- Carries a drone motor's rotating bell and its propeller.
- Datum: the motor's mounting face, heights in mm. Two ball bearings, bore 5, lie at 2.5 to 7.5 and 17 to 22. Their inner rings are 6.9 across.
- The aluminium bell cap has a 5.0 bore from 24.3 to 29. The propeller sits on top of it at 29, with a 5.0 bore and a 9.5 thick hub.
- An M5 flange nut, 7.1 high, clamps the hub. It needs about 730 N for 0.69 N m to pass by friction.
- Thrust pulls the shaft up with 35 N at up to 13,500 rpm. It must be retained from below, through an 8 mm hole, and draw out upward by hand once released.
- Dry air, 12,000 a year.

Three fits on one nominal 5 mm diameter settle this shaft. The journal is 4.988 mm and slides through both bearings. The cap's seat is 5.03 mm for a press. The stud is 4.98 mm, and its plain shank centres the propeller.

It is turned and threaded soft in 420 stainless, then hardened and ground on journal and seat, because the journal must keep its size against the bearings.

A 6.8 mm collar fills the 2.3 mm between upper bearing and cap and touches only the inner ring. The lower end stops at 2.4 mm, 0.1 below the bearing's face. An M3 thread there takes a screw and shim, which tighten on the shaft and leave end float, so they can't jam the bearings.

The M5 thread covers the top 10.5 mm and starts 2.5 mm below the nut. A 730 N clamp puts about 51 MPa on its 14.2 mm² section.

CAD program (CadQuery, mm):

```python
"""Motor shaft."""

import cadquery as cq

LOW_BEARING = 2.5
STATOR_H = 15
STATOR_AT = 7
TUBE_TOP = STATOR_AT + STATOR_H
CAP_UNDER = 24.3
SEAT_AT = 29
SHAFT_PRESS = 0.03
JOURNAL_PLAY = 0.012
STUD_PLAY = 0.02
SHAFT_END = LOW_BEARING - 0.1  # end float, so that the screw cannot jam the bearings
SHAFT_D = 5  # standard M5 propeller shaft
COLLAR_D = 6.8
SHAFT_TOP = 46.5
SHAFT_TAP = 7
LEAD_IN = 0.3


def turned(profile):
    """A half section of (radius, z), to revolve about z."""
    return cq.Workplane("XZ").polyline(profile).close()


def shaft_profile():
    """It slides through both bearings, so that the bell draws off by hand; the stud's plain shank centres the propeller."""
    journal, seat, stud = (SHAFT_D - JOURNAL_PLAY) / 2, (SHAFT_D + SHAFT_PRESS) / 2, (SHAFT_D - STUD_PLAY) / 2
    return [(0, SHAFT_END), (journal - LEAD_IN, SHAFT_END), (journal, SHAFT_END + LEAD_IN), (journal, TUBE_TOP),
            (COLLAR_D / 2, TUBE_TOP), (COLLAR_D / 2, CAP_UNDER), (seat, CAP_UNDER), (seat, SEAT_AT - LEAD_IN), (stud, SEAT_AT), (stud, SHAFT_TOP - 0.6), (stud - 0.6, SHAFT_TOP), (0, SHAFT_TOP)]


shaft_end = cq.Workplane("XY", origin=(0, 0, SHAFT_END))
shaft = (
    turned(shaft_profile())
    .revolve(360, (0, 0), (0, 1))
    .cut(shaft_end.circle(1.5).extrude(SHAFT_TAP))  # M3
    .cut(shaft_end.circle(1.25).extrude(SHAFT_TAP + 2))
)

result = shaft
```
